A light strip on the right shoulder of a robot vacuum cleaner needs its lens. Six white diodes on a board below, with its top at z = 66.6 mm, should look like an even glow and not like six dots.

Datum: the robot's upright axis, floor at z = 0, nose toward -y. The opening in the 2 mm painted skin runs in an arc from (72, -135) through (101, -103.5) to (128, -66.5), straight to (128.5, -82), and in an arc back through (104, -112.5). Its corners have 0.5 mm radii. A step 1.3 mm wide and 0.6 mm deep surrounds it on the outside. The skin is a surface of revolution there: an arc of 61.5 mm radius, centred 126.1 mm from the axis at z = 15.3. The diodes' board is 56 x 12 mm with 1.5 mm corner radii, its middle at (103.5, -100.5) and its length turned 49 degrees from x toward y.

Indoor use, wiped with a damp cloth, pushed by fingers from outside. 50,000 a year.

The lens must scatter light, follow a curved skin and not fall out when pushed in or pulled. I mould it in milky polycarbonate, which scatters the light and takes knocks.

The visible body follows the skin from 0.6 to 2.0 mm below its surface, so it fills 1.4 mm of the opening's depth and its face lies level with the floor of the step. It has 0.15 mm of play all round.

A 0.8 mm flange runs on under the whole body, lies against the skin's underside and reaches 2.2 mm past the opening. With it the lens is 2.2 mm thick, and 1.9 mm under the flutes. The lens goes in from below and is glued there, so it can't come out upward. The gate sits on this flange, out of sight.

The diodes' board sets the flange's thickness. A 1.2 mm flange would foul the board's corner that is nearest the nose: its underside would lie at z = 66.5 mm there, 0.1 mm below the board's top. At 0.8 mm it clears that corner by 0.35 mm, which is left for glue and tolerances.

Twenty-four V-shaped flutes cross the outer face, 0.3 mm deep and 1.22 degrees apart, about 3.2 mm at this radius. They spread the light along the strip and break up the diodes' images. The cavity forms them, so they add no work to the part.

CAD program (FreeCAD, mm):

```python
"""Lens right."""

import math

import FreeCAD as App
import Part
from FreeCAD import Vector

WALL = 2.0
SEAM = 41
CROWN = 82
DOME = [(1600, 4.7), (61.5, 37), (4, 89)]  # arcs from the crown outward: radius, slope at the end
LENS_TIP, LENS_INNER, LENS_TAIL, LENS_HEEL, LENS_OUTER = (72, -135), (101, -103.5), (128, -66.5), (128.5, -82), (104, -112.5)
LENS_RIBS = 24
LENS_ARC = (-58, 28)

X_AXIS = Vector(1, 0, 0)
Z_AXIS = Vector(0, 0, 1)
ORIGIN = Vector(0, 0, 0)


def shoulder_centre():
    """Centre of the dome's shoulder arc, in the XZ plane."""
    (crown_r, slope), (shoulder_r, _) = DOME[:2]
    reach, angle = crown_r - shoulder_r, math.radians(slope)
    return Vector(reach * math.sin(angle), 0, CROWN - crown_r + reach * math.cos(angle))


def dome(depth=0.0):
    """The shoulder of the body's domed shape, so far under its skin."""
    centre = shoulder_centre()
    return Part.makeTorus(centre.x, DOME[1][0] - depth, Vector(0, 0, centre.z))


def layer(outline, top, bottom):
    """What lies inside the outline between two depths under the skin."""
    body = outline.extrude(Vector(0, 0, CROWN + 10 - SEAM))
    return body.common(dome(top)).cut(dome(bottom))


def lens_outline(grow=0.0):
    tip, inner, tail, heel, outer = [
        Vector(x, y, SEAM) for x, y in (LENS_TIP, LENS_INNER, LENS_TAIL, LENS_HEEL, LENS_OUTER)
    ]
    wire = Part.Wire([
        Part.Arc(tip, inner, tail).toShape(),
        Part.LineSegment(tail, heel).toShape(),
        Part.Arc(heel, outer, tip).toShape(),
    ])
    # in and back out again, which rounds the corners by 0.5
    return Part.Face(wire).makeOffset2D(-0.5).makeOffset2D(0.5 + grow)


def make_lens_right():
    shoulder_r = DOME[1][0]
    lens = layer(lens_outline(-0.15), 0.6, WALL)

    profile = [(shoulder_r - 0.9, 0), (shoulder_r - 0.4, 1.3), (shoulder_r - 0.4, -1.3)]
    points = [Vector(r, 0, z) for r, z in profile]
    flute = Part.Face(Part.makePolygon(points + points[:1])).revolve(ORIGIN, Z_AXIS, 28)
    flute.rotate(ORIGIN, Z_AXIS, 56)
    flute.rotate(ORIGIN, X_AXIS, 90)
    flute.translate(shoulder_centre())
    lens = lens.cut([
        flute.rotated(ORIGIN, Z_AXIS, LENS_ARC[0] + LENS_ARC[1] * k / (LENS_RIBS - 1))
        for k in range(LENS_RIBS)
    ])

    flange = layer(lens_outline(2.2), WALL, WALL + 0.8)  # flange, thin enough to clear the diodes' board
    return lens.fuse(flange).removeSplitter()


result = make_lens_right()
Part.show(result)
```
